On each side of a gripper's frame, three welded tubes, each 40 mm deep, form a crank, and this part ties them together on their flush outer faces. From the tilt axis as datum, the first tube rises 124 mm, the second leans back at 45° to a point 180 mm behind and 304 mm above, and the third goes straight up from there. A 20 mm shaft passes through at the axis and pulls down with up to 1,490 N; a bar 12 mm deep hangs from the leaning tube, 188 to 200 mm behind the axis, and takes two M5 screws through this part at 194 mm behind, 142 and 222 mm above. The yearly need is 24.

Left alone, the upper mitred joint would carry the crank's whole bending moment of 1,490 N × 180 mm = 268 N m. A flat plate across the open side gives the force a second way, from the shaft back to the hanging bar and up to the third tube. Laser-cut S235, 3 mm thick, welds to the tubes and needs no tooling.

The front edge follows the tubes. At the top the plate runs 68 mm up the third tube, past the upper mitre. A large window takes out metal that does little, and leaves a strip about 28 mm wide from the shaft to the hanging bar. This strip could not carry all 1,490 N alone: the force acts mostly across it, and at the window's rear end 1,490 N × 168 mm = 250 N m on 3 × 28² / 6 = 392 mm³ would make 640 MPa, where S235 yields at 235 MPa. It need not, for the tubes, 60 mm wide with 3 mm walls, have a section modulus of about 6,700 mm³ and take the whole 268 N m at 40 MPa. The plate stiffens the crank and takes some of the load off the mitre.

Round the shaft the plate keeps 10 mm of metal. That 20 mm hole is reamed after welding, in line with the frame's pivot blocks, and the two 5.5 mm screw holes are drilled together with the bar, so welding errors do not matter.

The part in build123d (millimetres):

```python
"""Side plate. Ties the cranked upright together; drawn about the tilt axis, x to the rear."""

import math
from build123d import *

CLEAR = {4: 4.5, 5: 5.5, 6: 6.6, 8: 9, 10: 11, 12: 13.5}  # ISO 273 medium
TUBE_D = 40  # depth of the uprights
UPRIGHT_Y = 360
KNEE_TOP = 392
PIVOT_Y = 180
PIVOT_Z = 88
PIVOT_D = 20
KNEE_ANGLE = 45
KNEE_RUN = UPRIGHT_Y - PIVOT_Y
KNEE_LOW = KNEE_TOP - KNEE_RUN
FRAME_REAR = UPRIGHT_Y + TUBE_D / 2
SIDE_T, SIDE_TOP, SIDE_HEEL = 3, 460, 165
POST_D = 12
POST_Y = FRAME_REAR - POST_D / 2
PANEL_SCREW_ROWS = (230, 310)


def outline(*corners):
    """A polygon; a third number rounds that corner."""
    with BuildSketch() as flat:
        Polygon(*[c[:2] for c in corners], align=None)
        for x, y, radius in (c for c in corners if len(c) == 3):
            fillet(flat.vertices().sort_by_distance((x, y, 0))[0], radius)
    return flat.sketch


def belted(*circles):
    """The outline that runs anticlockwise round circles (x, y, radius): 0 is a sharp corner, a negative radius a hollow one."""
    runs = []
    for (x0, y0, r0), (x1, y1, r1) in zip(circles, circles[1:] + circles[:1]):
        turn = math.atan2(y1 - y0, x1 - x0) + math.asin((r0 - r1) / math.hypot(x1 - x0, y1 - y0))
        out = Vector(math.sin(turn), -math.cos(turn))
        runs.append((Vector(x0, y0) + out * r0, Vector(x1, y1) + out * r1, r1))
    with BuildSketch() as flat:
        with BuildLine():
            for (start, end, radius), following in zip(runs, runs[1:] + runs[:1]):
                Line(start, end)
                if radius:
                    TangentArc(end, following[0], tangent=end - start)
        make_face()
    return flat.sketch


half, lift = TUBE_D / 2, TUBE_D / 2 * math.tan(math.radians(KNEE_ANGLE / 2))
rear, top = FRAME_REAR - PIVOT_Y, SIDE_TOP - PIVOT_Z
with BuildPart() as plate:
    with BuildSketch():
        add(belted((0, 0, half), (rear - 10, SIDE_HEEL + 4 - PIVOT_Z, 10), (rear, top, 0), (rear - TUBE_D, top, 0),
                   (rear - TUBE_D, KNEE_TOP + lift - PIVOT_Z, 0), (-half, KNEE_LOW + lift - PIVOT_Z, 0)))
        add(outline((34, 26, 12), (168, 90, 12), (168, 250, 8), (34, 116, 25)), mode=Mode.SUBTRACT)  # window
        Circle(PIVOT_D / 2, mode=Mode.SUBTRACT)
        with Locations(*[(POST_Y - PIVOT_Y, z - PIVOT_Z) for z in PANEL_SCREW_ROWS]):
            Circle(CLEAR[5] / 2, mode=Mode.SUBTRACT)
    extrude(amount=SIDE_T)

result = plate.part
```
